A 12 V flap actuator swings on a 6 mm clevis pin in a rear fork 16 mm wide. This part holds that pin and closes the gearbox. Heights count from the pin's centre, x and y from the lead screw's axis; the pin lies along y.

- Load: 2,300 N along the screw, push or pull.
- Gearbox rim at height 20.5: 35 mm wide, from a round end at x = -49 to x = 19.5, where its corners are cut by 10.5 mm. M3 pilot holes at (8.5, ±14) and (-46, 0).
- Rubber on the rim's outer 1 mm, and in a 5.1 mm eye round each screw, works at 0.6 mm thickness.
- Gears, as width and lowest height: at (-15.3, 5.3) 19.8 and 9.2; at (-21.6, -6.5) 9.6 and 9.2, 10.5 and 12.5, then 17.6 and 16.7; at (0, 0) 25.4 and 12.5. The screw's 6 mm end reaches 10.2, its 9 mm clip 11.8.
- The first two turn on 3 mm pins that end at 6.3 and need steadying; their washers rest here at 9.0.
- IP54, -20 to 60 °C; 50,000 a year.

The cover has to carry 2,300 N from a pin to the gearbox and keep water off the gears. I cast it in zinc with the lug in one piece, because zinc fills 1.8 mm walls.

- **Lug:** 14.4 mm wide at its root, so it enters the 16 mm fork. Through the 6.2 mm hole 95 mm² remain: 2,300 / 95 = 24 MPa.
- **Floor:** the two screws near the lug take 2,300 x 46 / 54.5 / 2 = 970 N each in a pull. The floor is therefore 4.9 mm thick between them and the lug, with a pocket for the 19.8 mm gear.
- **Screw heads:** near the lug their 2.8 mm notches would leave 2.1 mm of floor, so haunches raise it to 6.2 mm.
- **Gear pins:** their 3.03 mm holes are blind and end in small bosses outside, so they cannot leak.
- **Rim:** a land 0.6 mm high takes the screws' force and sets the rubber's squeeze.

Walls have 1° of draft. Bending of the floor is still to be tested.

CAD program (CadQuery, mm):

```python
"""Gear cover. Die casting with the rear lug; z = 0 is its flat back, 7 above the pin's centre.
Z_LUG_HOLE, Z_PIN and Z_GEARS count from the lug's end, 7 below the pin's centre."""

import cadquery as cq
from math import acos, atan2, cos, degrees, dist, radians, sin, tan

PIN_HOLE = 6.2  # for 6 mm clevis pins, ISO 2341
DRAFT = 1
CORE_DRAFT = 2
ROOT_R = 0.4
LAND = 1.1
SEAM_GAP = 0.6
SEAM_EYE = 5.1
MOTOR_X, BOX_W, BOX_END, BOX_CORNER, WALL = -31.5, 35, 19.5, 10.5, 1.8
LUG_W, LUG_H, LUG_CHAMFER, Z_LUG_HOLE = 14, 14, 3, 7
COVER_H = 12.9
SLAB_H, SLAB_X, HAUNCH_H, GEAR_ROOM = 4.9, -13, 9, 0.6  # the cover is thick between its lug and the near screws
COVER_SCREWS = [(8.5, 14), (8.5, -14), (-46, 0)]
NOTCHES, NOTCH_D, NOTCH_H = [(9, 15.2), (9, -15.2), (-47.3, 0)], 9, 2.8
PINION, WHEEL_1 = (13, 0.5, 0.4), (34, 0.5, -0.4)
PINION_1, WHEEL_2 = (11, 0.7, 0.35), (27, 0.7, -0.35)
PINION_2, OUTPUT = (11, 0.7, 0.35), (35, 0.7, -0.35)
CENTRE_PLAY = 0.06
SHIM = 0.2
PIN_D = 3
PIN_RUN = 3.03
Z_PIN = 13.3
Z_GEARS = 16.2
GEAR_2_ANGLE = 161
SEAT_D = 6
O = [(0, 0)]


def polar(r, angle):
    return r * cos(radians(angle)), r * sin(radians(angle))


def centres(a, b):
    return (a[0] + b[0]) * a[1] / 2 + CENTRE_PLAY


def tip_circle(teeth, module, shift):
    return module * (teeth + 2 + 2 * shift)


def bearing_of(a, b):
    return degrees(atan2(b[1] - a[1], b[0] - a[0]))


def gear_1_place():
    """The first gear pin lies at its centre distances from the motor and from the second pin."""
    a, b, c = centres(PINION, WHEEL_1), centres(PINION_1, WHEEL_2), dist(AXIS, GEAR_2)
    x, y = polar(a, bearing_of(AXIS, GEAR_2) - degrees(acos((a * a + c * c - b * b) / (2 * a * c))))
    return MOTOR_X + x, y


AXIS, GEAR_2 = (MOTOR_X, 0), polar(centres(PINION_2, OUTPUT), GEAR_2_ANGLE)
GEAR_1 = gear_1_place()


def rounds(places, d, z0, z1, draft=0):
    """Bosses or holes along z: d across at z0, narrowing toward z1 by the draft."""
    h, along = abs(z1 - z0), cq.Vector(0, 0, z1 - z0)
    solids = []
    for x, y in places:
        foot = cq.Vector(x, y, z0)
        if draft:
            solids.append(cq.Solid.makeCone(d / 2, d / 2 - h * tan(radians(draft)), h, foot, along))
        else:
            solids.append(cq.Solid.makeCylinder(d / 2, h, foot, along))
    return cq.Workplane(obj=cq.Compound.makeCompound(solids))


def bosses(places, d, z0, z1, draft=CORE_DRAFT):
    """Cast bosses that rise from a wall at z0, with a fillet at the root."""
    boss = (
        rounds(O, d + 3 * ROOT_R, z0, z0 + (z0 - z1) / 20)
        .union(rounds(O, d, z0, z1, draft))
        .edges("%CIRCLE")
        .edges(cq.selectors.RadiusNthSelector(1))
        .fillet(ROOT_R)
        .val()
    )
    return cq.Workplane().newObject([boss.moved(cq.Location(cq.Vector(x, y, 0))) for x, y in places])


def hanging(outline, z0, z1, draft=0):
    """An outline at z0, drawn down to z1 with draft."""
    plane = cq.Plane(origin=(0, 0, z0), xDir=(1, 0, 0), normal=(0, 0, -1))
    return cq.Workplane(plane).placeSketch(outline).extrude(z0 - z1, taper=draft)


def box_outline(inset=0):
    r, end = BOX_W / 2 - inset, BOX_END - inset
    corner = BOX_CORNER - inset * (2 - 2**0.5)
    return (
        cq.Sketch()
        .segment((MOTOR_X, -r), (end - corner, -r))
        .segment((end - corner, -r), (end, corner - r))
        .segment((end, corner - r), (end, r - corner))
        .segment((end, r - corner), (end - corner, r))
        .segment((end - corner, r), (MOTOR_X, r))
        .arc((MOTOR_X, r), (MOTOR_X - r, 0.0), (MOTOR_X, -r))
        .assemble()
        .vertices(">X")
        .fillet(4 - inset)
    )


machined = True

pad, hole = Z_GEARS - SHIM - LUG_H, Z_PIN - 0.7 - LUG_H

cover = hanging(box_outline(), COVER_H, 0, DRAFT).edges("<Z").fillet(0.8)

slab = (
    cq.Workplane(origin=((SLAB_X + BOX_END) / 2, 0, WALL))
    .rect(BOX_END - SLAB_X, BOX_W + 6)
    .extrude(SLAB_H - WALL, taper=CORE_DRAFT)
    .cut(rounds([GEAR_2], tip_circle(*WHEEL_2) + 2 * GEAR_ROOM, WALL, SLAB_H, -CORE_DRAFT))
)
haunches = rounds(NOTCHES[:2], NOTCH_D + 6, SLAB_H, HAUNCH_H, CORE_DRAFT).cut(
    rounds(O, tip_circle(*OUTPUT) + 2 * GEAR_ROOM + 0.2, HAUNCH_H, SLAB_H, DRAFT)
)
room = (
    hanging(box_outline(WALL), COVER_H, WALL, DRAFT)
    .edges("<Z")
    .fillet(ROOT_R)
    .cut(slab)
    .cut(haunches)
    .cut(rounds(COVER_SCREWS, 5.8, WALL, COVER_H, DRAFT))
    .cut(rounds(NOTCHES[2:], NOTCH_D + 2.8, WALL, SLAB_H, CORE_DRAFT))
)
cover = cover.cut(room)

seam = (
    hanging(box_outline(LAND), COVER_H + SEAM_GAP, COVER_H)
    .cut(hanging(box_outline(WALL), COVER_H + SEAM_GAP, COVER_H))
    .cut(rounds(COVER_SCREWS, SEAM_EYE + 0.4, COVER_H, COVER_H + SEAM_GAP))
)
cover = cover.union(seam).cut(rounds(NOTCHES, NOTCH_D, 0, NOTCH_H, CORE_DRAFT))

lug = cq.Sketch().rect(LUG_W + 0.4, LUG_W + 0.4).vertices().chamfer(LUG_CHAMFER)
cover = (
    cover.union(hanging(lug, 0, -LUG_H, DRAFT))
    .edges(cq.selectors.BoxSelector((-8, -8, -0.01), (8, 8, 0.01)))
    .fillet(1)
    .edges("<Z")
    .fillet(0.6)
)
cover = (
    cover.cut(rounds(O, 10, SLAB_H, SLAB_H - 0.6, 10))  # clears the retaining ring
    .cut(rounds(O, SEAT_D + 1.5, SLAB_H, -1, 10))  # clears the lead screw and cores the lug's root
    .union(bosses([GEAR_1, GEAR_2], 6.2, 0, hole - 1, 10))  # blind ends of the gear pins
    .union(rounds([GEAR_1, GEAR_2], 2 * PIN_D, WALL, pad))
)
if machined:
    lug_hole = (
        cq.Workplane("XZ", origin=(0, 0, Z_LUG_HOLE - LUG_H))
        .circle(PIN_HOLE / 2)
        .extrude(LUG_W, both=True)
    )
    cover = (
        cover.cut(rounds([GEAR_1, GEAR_2], PIN_RUN, hole, pad))
        .cut(rounds(COVER_SCREWS, 3.2, NOTCH_H, COVER_H))
        .cut(lug_hole)
    )

result = cover
```
